Design the sheet from which a brushless motor's 25 mm long core is stacked. The core slides on a 64.95 mm seat and is keyed by a 3 mm pin centred 32.5 mm from the axis, at one of the eight fins inside the seat, 22.5° from the x axis. Around it turn 28 magnets whose inner faces lie at 50.45 mm radius, at up to 4,955 rpm, so the field alternates at 1,156 Hz with a peak of 1.14 T in the gap.

There are 24 coils, one to a tooth, each of 15 turns of 1.3 mm wire, wound in place, most of them through the slot's mouth. The core passes on 21.6 N m. For 1,000 motors a year we need as many sheets as your thickness demands.

At 1,156 Hz eddy currents decide the thickness: 0.2 mm electrical steel, 125 sheets to a core. That makes 125,000 a year, which pays for a progressive die.

The outside is 100 mm, for a 0.45 mm air gap. Each tooth gathers 1.14 T × 2 × 50/14 × 0.966 = 7.9 mT·m, so 5 mm of width works at about 1.6 T. The yoke carries half of that through 2.8 mm, at 1.4 T. Slimmer iron would saturate sooner under load; wider teeth would take room from the copper.

Shoes shut the coils in and leave a 3 mm mouth, which a 1.3 mm wire passes easily. Slot corners have a 0.3 mm radius. The key's half-round notch lies under a tooth, where the yoke is backed by the tooth, and not under a slot.

The part in build123d (millimetres):

```python
"""Stator lamination. One sheet of the core: yoke, 24 teeth with shoes, and the key's notch under a tooth."""

import math
from build123d import *

PIN_D = 3
PIN_PLAY = 0.05
SLOTS, STATOR_D, STATOR_BORE = 24, 100, 65
SHEET_T = 0.2
TOOTH_W, SLOT_ROOT, SHOE_ROOT, SHOE_TIP, SLOT_MOUTH = 5, 35.3, 48, 49.2, 3
SLOT_R = 0.3
FINS = 8
FIN_TURN = 180 / FINS


def polar(r, angle):
    return r * math.cos(math.radians(angle)), r * math.sin(math.radians(angle))


KEY_HOLE = polar(STATOR_BORE / 2, FIN_TURN)


def slot_corners():
    """One winding slot about +x, from its root out past the shoes."""
    flank = Vector(0, -TOOTH_W / 2)
    root, shoe = [(flank + Vector(x, 0)).rotate(Axis.Z, 180 / SLOTS) for x in (SLOT_ROOT, SHOE_ROOT)]
    side = [(root.X, root.Y), (shoe.X, shoe.Y), (SHOE_TIP, SLOT_MOUTH / 2), (STATOR_D / 2 + 1, SLOT_MOUTH / 2)]
    return [(x, -y) for x, y in side] + side[::-1]


with BuildSketch() as slot:
    Polygon(*slot_corners(), align=None)
    fillet(slot.vertices(), SLOT_R)
with BuildPart() as lamination:
    with BuildSketch():
        Circle(STATOR_D / 2)
        Circle(STATOR_BORE / 2, mode=Mode.SUBTRACT)
        with PolarLocations(0, SLOTS):
            add(slot.sketch, mode=Mode.SUBTRACT)
        with Locations(KEY_HOLE):
            Circle((PIN_D + PIN_PLAY) / 2, mode=Mode.SUBTRACT)
    extrude(amount=SHEET_T)

result = lamination.part
```
